A belt drive hangs under a flat aluminium housing plate on a bench press, and it needs a guard that keeps fingers out and comes off downward for a belt change. The plate is 132 mm wide, 76 mm deep and 24 mm thick, with 5 mm radii on its two rear corners; shafts and pulleys reach 25 mm below its top face. Each side of the plate has two M3 threads, 15 and 61 mm behind the front face and 5.5 mm below the top. The machine's flat face closes the front, so nothing may stand forward of the plate there. The guard carries no working load, but gets knocks on the bench. No opening may admit a 12 mm finger. We need 2,000 a year.

The guard has to close the bottom, both sides and the rear, while the machine closes the front. That makes it a tray with one open side, which can be laser-cut from a single 3 mm sheet of 5052-H32 and bent with a 4 mm inside radius.

The sides wrap round the rear corners and run on 9 mm behind them, where they butt against the rear wall with a 0.5 mm seam. No welding is needed. Where three bends would meet, the metal is cut away up to 8.5 mm above the underside. This leaves an opening of about 7 mm at each rear corner, too small for a finger.

Inside, the tray is 132.3 mm wide, so it slides over the plate with 0.15 mm on each side, and 0.3 mm at the rear. The 3.8 mm screw holes give the M3 screws 0.4 mm of play each way for bending errors. The tray is 40 mm high, which leaves 12 mm under the shaft ends.

CAD program (build123d, mm):

```python
"""Belt cover. A tray with an open front. Its sides wrap round the rear corners and butt against the rear wall.
z = 0 is its underside. The housing plate's top face is at z = 40, and its front face at y = -52."""

from build123d import *

DECK_Z = 40
PLATE_X = (-99, 33)
PLATE_Y = (-52, 24)
COVER_X = (PLATE_X[0] - 0.15, PLATE_X[1] + 0.15)  # inside its sides
COVER_T, COVER_R, COVER_GAP, COVER_SEAM, COVER_RETURN, COVER_RELIEF = 3, 4, 0.3, 0.5, 9, 1.5
COVER_SCREW_Y = (-37, 9)
COVER_SCREW_Z = -5.5
COVER_HOLE_D = 3.8


def facing(at, way):
    """A place whose Z points that way."""
    return Location(Plane(origin=at, z_dir=way))


COVER_HOLES = [((x, y, COVER_SCREW_Z), (way, 0, 0)) for x, way in zip(PLATE_X, (-1, 1)) for y in COVER_SCREW_Y]


def bent_strip(plane, corner, ways, legs, thickness, radius):
    """Section of sheet round one square bend: its inside corner, the way of each leg, and each leg's length from that corner."""
    (u, v), (su, sv) = corner, ways
    with BuildSketch(plane) as strip:
        with BuildLine():
            FilletPolyline((u + su * legs[0], v), (u, v), (u, v + sv * legs[1]), radius=radius)
            FilletPolyline((u + su * legs[0], v - sv * thickness), (u - su * thickness, v - sv * thickness), (u - su * thickness, v + sv * legs[1]), radius=radius + thickness)
            Line((u + su * legs[0], v), (u + su * legs[0], v - sv * thickness))
            Line((u, v + sv * legs[1]), (u - su * thickness, v + sv * legs[1]))
        make_face()
    return strip.sketch


COVER_BACK = PLATE_Y[1] + COVER_GAP
COVER_BACK_X = (COVER_X[0] + COVER_R + COVER_RETURN + COVER_SEAM, COVER_X[1] - COVER_R - COVER_RETURN - COVER_SEAM)

wall, half = DECK_Z - COVER_T, (COVER_X[1] - COVER_X[0]) / 2
corner_z = COVER_T + COVER_R + COVER_RELIEF
with BuildPart() as cover:
    for x, way in zip(COVER_X, (1, -1)):
        side = bent_strip(Plane.XZ.offset(-PLATE_Y[0]), (x, COVER_T), (way, 1), (half, wall), COVER_T, COVER_R)
        extrude(side, COVER_BACK - COVER_R - PLATE_Y[0], dir=(0, 1, 0))
        corner = bent_strip(Plane.XY.offset(corner_z), (x, COVER_BACK), (way, -1), (COVER_R + COVER_RETURN, 2 * COVER_R), COVER_T, COVER_R)
        extrude(corner, DECK_Z - corner_z, dir=(0, 0, 1))
    back = bent_strip(Plane.YZ.offset(COVER_BACK_X[0]), (COVER_BACK, COVER_T), (-1, 1), (2 * COVER_R, wall), COVER_T, COVER_R)
    extrude(back, COVER_BACK_X[1] - COVER_BACK_X[0], dir=(1, 0, 0))
    with Locations(*[facing((x, y, DECK_Z + z), way) for (x, y, z), way in COVER_HOLES]):
        Cylinder(COVER_HOLE_D / 2, 3 * COVER_T, mode=Mode.SUBTRACT)

result = cover.part
```
